This disc opens and closes the air passage of a car engine's throttle.

- Bore: 57 mm. Closed, the disc stands 5 degrees from square to it, with 0.03 to 0.08 mm of gap a side.
- Shaft: 8.96 mm, across the middle of the bore, with a slot 2.04 mm wide that the disc slides into from one side.
- Two M3 screws pass through shaft and disc, 14 mm either side of the middle.
- The disc must stop near its middle when slid in, and then centre itself in the bore before the screws are tightened.
- Pressure: up to 1 bar when closed.
- Fuel vapour, −40 to 140 °C; the bore is aluminium.
- Quantity: 300,000 a year.

Aluminium sheet, 5052-H32, grows with the bore and can be blanked at this volume. At 2 mm it slides into the slot with 0.04 mm to spare. Ordinary sheet can be over size by more than that and would jam, so the strip must be ordered rolled to 2 ± 0.02 mm, which leaves 0.02 to 0.06 mm. One bar on the part that overhangs the shaft bends it with about 1 N m, or 27 MPa across the full width, so it needs no ribs.

The rim is milled as a 56.9 mm cylinder tilted 5 degrees. It then lies parallel to the bore when closed, with a mean gap of 0.05 mm a side.

The screw holes are 3.4 mm for M3, so the disc can shift 0.2 mm and let the bore centre it. Two half-sheared pips, 0.4 mm high, stand just outside the shaft at 6.3 mm from the middle. They meet the shaft when the disc is pushed in, within about half a millimetre of its place, and cost no extra part.

The part in CadQuery (millimetres):

```python
"""Plate. About its middle. The rim lies along the bore when it is closed."""

import cadquery as cq

BORE = 57
CLOSED = 5
PLATE_D, PLATE_T, PLATE_HOLE, PLATE_SCREWS = BORE - 0.1, 2, 3.4, (-14, 14)
PIP_D, PIP_H, PIPS = 3.2, 0.4, [(-6.3, -20), (-6.3, 20)]

plate = (
    cq.Workplane("XY")
    .circle(PLATE_D / 2)
    .extrude(10, both=True)
    .rotate((0, 0, 0), (0, 1, 0), -CLOSED)
    .intersect(cq.Workplane("XY").box(70, 70, PLATE_T))
    .faces(">Z")
    .workplane(origin=(0, 0, 0))
    .pushPoints([(0, y) for y in PLATE_SCREWS])
    .hole(PLATE_HOLE)
)

# half-sheared pips stop it near the slot's middle; the bore then centres it
pips = cq.Workplane("XY").pushPoints(PIPS).circle(PIP_D / 2).extrude(PLATE_T / 2 + PIP_H)
dents = (
    cq.Workplane("XY", origin=(0, 0, -PLATE_T / 2))
    .pushPoints(PIPS)
    .circle(PIP_D / 2)
    .extrude(PIP_H)
)

result = plate.union(pips).cut(dents)
```
